The left arm of a serving robot is fixed and helps to hold a tray. Design the load-bearing core inside its plastic shell; 100 a year.

Measure out from the robot's middle plane, ahead of its centre, and up from the floor. At the shoulder a steel bar with a 26 mm square bore runs sideways, 25 mm ahead and 1,215 mm up, and ends 88 mm out. Two M6 bolts cross it fore and aft, 40 and 74 mm out. A separate aluminium plug, 80 mm long, is glued into the core there, so that the bolts clamp through solid metal. The right arm's core shares the bore from the middle plane on.

The tray's frame rests on two spacers, 203 mm out, 180 and 325 mm ahead, with their feet at 930.5 mm. M6 screws come down through them, and nobody can reach below.

The shell drops at 203 mm out and 25 mm ahead, 67 mm wide inside, then turns forward. The hand is 33 mm high inside, centred at 917 mm, and ends 388 mm ahead. A 4 mm lead must fit alongside. This arm's share of the load is 68 N, 312 mm ahead.

The path runs out, down and forward, so one tube with two bends follows it without a weld. I choose 25 x 2 mm mild steel, zinc plated: it slides into the 26 mm bore and leaves room for the lead inside the shell. Both bends have a 50 mm radius, twice the diameter, which ordinary tooling can do.

The tube starts 8 mm from the middle plane, so the two arms do not meet, and has 80 mm inside the bar. Two 6.2 mm cross holes take the bolts. The plug, 20.8 mm across, fills the tube's 21 mm bore and keeps them from crushing it.

The forearm runs level at 917 mm and ends 343 mm ahead, inside the hand. Two 9 mm holes in its top wall, 180 and 325 mm ahead, take blind rivet nuts, because nobody can hold a nut below. Their 1 mm flanges bring the seat to 930.5 mm.

The load acts 287 mm ahead of the upright part: 19.5 N m over 770 mm³ gives 25 MPa. The tray end sinks by about 1.5 mm, besides any play at the bolts.

CAD program (CadQuery, mm):

```python
"""Left arm tube."""

import cadquery as cq

ARM_X = 203
ARM_Y = -25
TRAY_SCREW_YS = (-180, -325)
YOKE_Z = 1215
YOKE_BOLT_XS = (40, 74)
YOKE_BOLT_HOLE = 6.2
TUBE_D, TUBE_WALL, TUBE_BEND, TUBE_START_X, TUBE_Z, TUBE_END_Y = 25, 2, 50, 8, 917, -343
RIVET_NUT_HOLE = 9


def arm_tube_corners(side):
    return [(side * TUBE_START_X, ARM_Y, YOKE_Z), (side * ARM_X, ARM_Y, YOKE_Z), (side * ARM_X, ARM_Y, TUBE_Z), (side * ARM_X, TUBE_END_Y, TUBE_Z)]


side = 1

corners = [cq.Vector(*corner) for corner in arm_tube_corners(side)]
path = cq.Wire.makePolygon(corners).fillet(TUBE_BEND)
tube = (
    cq.Workplane(cq.Plane(origin=corners[0], xDir=(0, 1, 0), normal=(side, 0, 0)))
    .circle(TUBE_D / 2)
    .circle(TUBE_D / 2 - TUBE_WALL)
    .sweep(path)
)

yoke_bolt_holes = (
    cq.Workplane("XZ", origin=(0, ARM_Y, YOKE_Z))
    .pushPoints([(side * x, 0) for x in YOKE_BOLT_XS])
    .circle(YOKE_BOLT_HOLE / 2)
    .extrude(TUBE_D, both=True)
)
rivet_nut_holes = (
    cq.Workplane("XY", origin=(0, 0, TUBE_Z))
    .pushPoints([(side * ARM_X, y) for y in TRAY_SCREW_YS])
    .circle(RIVET_NUT_HOLE / 2)
    .extrude(TUBE_D)
)

result = tube.cut(yoke_bolt_holes).cut(rivet_nut_holes)
```
